We need the right-hand side of an air duct that leads from a server's fans to a CPU heat sink. Sizes are in mm, with x across, y back from the fan wall and z up from the board.

1. The heat sink's side is at x = 232.5, from y = 75 back. The duct ends at y = 176.
2. The roof's underside is at z = 74.5. Its edge follows x = 234 forward to y = 73, slants out to (292, 23), then runs straight to the fan wall. Its front corner needs support.
3. A memory cover lies outside x = 234 as far as x = 266, with its top at z = 37.25, and passes under the slanting side, in front of which it widens to x = 291. It has flanges at z = 25 to 37 along x = 234 and, from x = 271 to 289, along the fan side of the slant. The flange along x = 234 has 4 mm index holes at y = 85 and 165, z = 31.
4. The fan wall has a slot at x = 292, 3 wide, open above z = 38.
5. A 7 mm cable on the board comes from about (276, 17) and crosses the slant at (283, 30).
6. Fan pressure 200 Pa; air 60 °C; UL 94 V-0; 20,000 a year.

The roof's edge turns outward at y = 73, so a wall and a slanting cheek hung from the roof would overlap in the flat. As a blank of their own they lie in one row: wall, cheek, then a leg. The material is 0.5 mm V-0 polycarbonate film, die-cut and folded warm.

The wall stands 1.25 mm off the heat sink. Below the cover's roof it runs on forward to y = 33, so a 3 mm slot parts it from the cheek above. The cheek stands on the cover, and beyond x = 266.5 it reaches the board. An opening 9 mm wide and 12 mm high lets the cable out.

The leg runs square to the fan wall at x = 292, from the board to the roof, and is there to carry the roof's corner. Its tab, 3 mm deep and 20 mm high, enters the slot. A plain edge would not surely carry the corner: the roof ends on the middle of the leg's film, so only 0.25 mm of the edge would lie under the roof, and the tab has 1.25 mm of play to each side in the slot. So the leg's top has a flange of its own, 6 mm wide from y = 3 to 15, turned in under the roof at the height of the other two. The roof rests on it without a weld, and with the leg 1.25 mm too far out, 4.75 mm of the flange still lies under the roof. The edge beside it ends at the fold, at z = 73.5.

Two 12 mm flanges turn in under the roof for welding. They fold from one straight edge in a single stroke, and each stops 3 mm short of the corner. The leg's flange folds on the same line, in the same stroke.

The model, in CadQuery:

```python
"""Right wall. The right tunnel's outer wall, the right cheek and the leg at the end of the mouth."""

from math import atan2, degrees, hypot, radians, tan
import cadquery as cq

FILM = 0.5
FOLD_R = FILM  # inside; heat-set over a form in place of a scored crease, which no die here makes
CORNER_R = 0.8  # on the corners that no fold touches
RELIEF = 3  # beside a fold that ends at a corner
LAP = 12  # width of the welded flanges
INDEX_D, INDEX_YS = 4, (85, 165)  # index holes for the pins of the welding jigs
LENGTH, HEIGHT = 176, 75
TUNNEL_W, CENTRE_W = 83, 68
X3 = 2 * TUNNEL_W + CENTRE_W
DECK_Z = HEIGHT - FILM / 2
LAP_Z = DECK_Z - FILM
MOUTH_RIGHT = 292
FLARE_RIGHT_Y = 73
LEG_Y = 23
TAB_L, TAB_LOW, TAB_HIGH = 3, 41, 61
LEG_FLANGE_W, LEG_FLANGE_FROM, LEG_FLANGE_TO = 6, 3, 15  # carries the roof's front corner, without a weld
LEG_RETURN, CABLE_W, CABLE_Z = 7, 9, 12  # beside the leg, the cable's way through the right cheek
COVER_W, COVER_Z, COVER_Y = 32, 37, 33
COVER_TOP = COVER_Z + FILM / 2


def side(x):
    return cq.Plane((x, 0, 0), (0, 1, 0), (1, 0, 0))


def lying(plane, z):
    """The level plane at z with x along an upright plane, and y into the back of it."""
    return cq.Plane(plane.origin + cq.Vector(0, 0, z), plane.xDir, (0, 0, 1))


def index(across, ys=INDEX_YS):
    """The index holes of a panel that runs with the air."""
    return [(y, across) for y in ys]


COVER_INDEX = index(COVER_Z - LAP / 2)  # through the wall and the memory cover's flange; they set the cover's height
WALL = side(X3)
LEG = side(MOUTH_RIGHT)
cheek_x, cheek_y = MOUTH_RIGHT - X3, LEG_Y - FLARE_RIGHT_Y
RIGHT_CHEEK = cq.Plane((X3, FLARE_RIGHT_Y, 0), (cheek_x, cheek_y, 0), (cheek_y, -cheek_x, 0))
RIGHT_CHEEK_L = hypot(cheek_x, cheek_y)
CURTAIN = (COVER_W + FILM) / RIGHT_CHEEK.xDir.x  # from the memory cover's outer side on, the right cheek reaches down to the board

MID_R = FOLD_R + FILM / 2  # radius of a fold at the middle of the film
CHEEK_ANGLE = degrees(atan2(cheek_x, -cheek_y))  # the fold at each end of the cheek
SET_BACK = MID_R * tan(radians(CHEEK_ANGLE / 2))  # from the sharp corner to where the fold begins
FOLD_Z = LAP_Z - MID_R  # where the folds of the laps begin


def panel(plane, at_folds, free):
    """A flat panel about its plane. The corners at its folds stay sharp, the free ones are round."""
    flat = cq.Workplane(plane).workplane(offset=-FILM / 2).polyline(at_folds + free).close().extrude(FILM)
    corners = [
        flat.edges(cq.selectors.NearestToPointSelector(plane.toWorldCoords(point).toTuple())).val()
        for point in free
    ]
    return flat.newObject(corners).fillet(CORNER_R)


def fold(plane, start, end, outward, angle):
    """A round fold that leaves a panel outward, along the line from start to end."""
    start, end = plane.toWorldCoords(start), plane.toWorldCoords(end)
    length = (end - start).Length
    return (
        cq.Workplane(cq.Plane(start, end - start, outward))
        .center(length / 2, 0)
        .rect(length, FILM)
        .revolve(angle, (0, -MID_R), (1, -MID_R))
    )


turn = RIGHT_CHEEK_L - LEG_RETURN
relief_z = LAP_Z - RELIEF + SET_BACK

wall = (
    panel(
        WALL,
        [(LENGTH, FOLD_Z), (FLARE_RIGHT_Y + RELIEF - MID_R, FOLD_Z),
         (FLARE_RIGHT_Y + SET_BACK, relief_z), (FLARE_RIGHT_Y + SET_BACK, COVER_TOP - RELIEF)],
        [(COVER_Y, COVER_TOP - RELIEF), (COVER_Y, 0), (LENGTH, 0)],
    )
    .pushPoints(COVER_INDEX)
    .circle(INDEX_D / 2)
    .cutBlind(FILM)
)
cheek = panel(
    RIGHT_CHEEK,
    [(SET_BACK, COVER_TOP), (SET_BACK, relief_z), (RELIEF - MID_R, FOLD_Z),
     (RIGHT_CHEEK_L - SET_BACK, FOLD_Z), (RIGHT_CHEEK_L - SET_BACK, 0)],
    [(turn, 0), (turn, CABLE_Z), (turn - CABLE_W, CABLE_Z), (turn - CABLE_W, 0),
     (CURTAIN, 0), (CURTAIN, COVER_TOP)],
)
# the leg stands against the fan wall, with its tab
leg = panel(
    LEG,
    [(LEG_Y - SET_BACK, 0), (LEG_Y - SET_BACK, FOLD_Z)],
    [(0, FOLD_Z), (0, TAB_HIGH), (-TAB_L, TAB_HIGH), (-TAB_L, TAB_LOW), (0, TAB_LOW), (0, 0)],
)
wall_lap = (
    panel(
        lying(WALL, LAP_Z),
        [(FLARE_RIGHT_Y + RELIEF, MID_R), (LENGTH, MID_R)],
        [(LENGTH, LAP), (FLARE_RIGHT_Y + RELIEF, LAP)],
    )
    .pushPoints(index(LAP / 2))
    .circle(INDEX_D / 2)
    .cutBlind(FILM)
)
cheek_lap = panel(
    lying(RIGHT_CHEEK, LAP_Z),
    [(RELIEF, -MID_R), (RIGHT_CHEEK_L - RELIEF, -MID_R)],
    [(RIGHT_CHEEK_L - RELIEF, -LAP), (RELIEF, -LAP)],
)
leg_flange = panel(
    lying(LEG, LAP_Z),
    [(LEG_FLANGE_FROM, MID_R), (LEG_FLANGE_TO, MID_R)],
    [(LEG_FLANGE_TO, LEG_FLANGE_W), (LEG_FLANGE_FROM, LEG_FLANGE_W)],
)

wall_to_cheek = fold(
    WALL, (FLARE_RIGHT_Y + SET_BACK, COVER_TOP), (FLARE_RIGHT_Y + SET_BACK, relief_z), (0, -1, 0), CHEEK_ANGLE
)
cheek_to_leg = fold(
    RIGHT_CHEEK, (RIGHT_CHEEK_L - SET_BACK, FOLD_Z), (RIGHT_CHEEK_L - SET_BACK, 0), RIGHT_CHEEK.xDir, CHEEK_ANGLE
)
wall_to_lap = fold(WALL, (LENGTH, FOLD_Z), (FLARE_RIGHT_Y + RELIEF, FOLD_Z), (0, 0, 1), 90)
cheek_to_lap = fold(RIGHT_CHEEK, (RELIEF, FOLD_Z), (RIGHT_CHEEK_L - RELIEF, FOLD_Z), (0, 0, 1), 90)
leg_to_flange = fold(LEG, (LEG_FLANGE_TO, FOLD_Z), (LEG_FLANGE_FROM, FOLD_Z), (0, 0, 1), 90)

result = (
    wall.union(wall_to_cheek)
    .union(cheek)
    .union(cheek_to_leg)
    .union(leg)
    .union(wall_to_lap)
    .union(wall_lap)
    .union(cheek_to_lap)
    .union(cheek_lap)
    .union(leg_to_flange)
    .union(leg_flange)
)
```
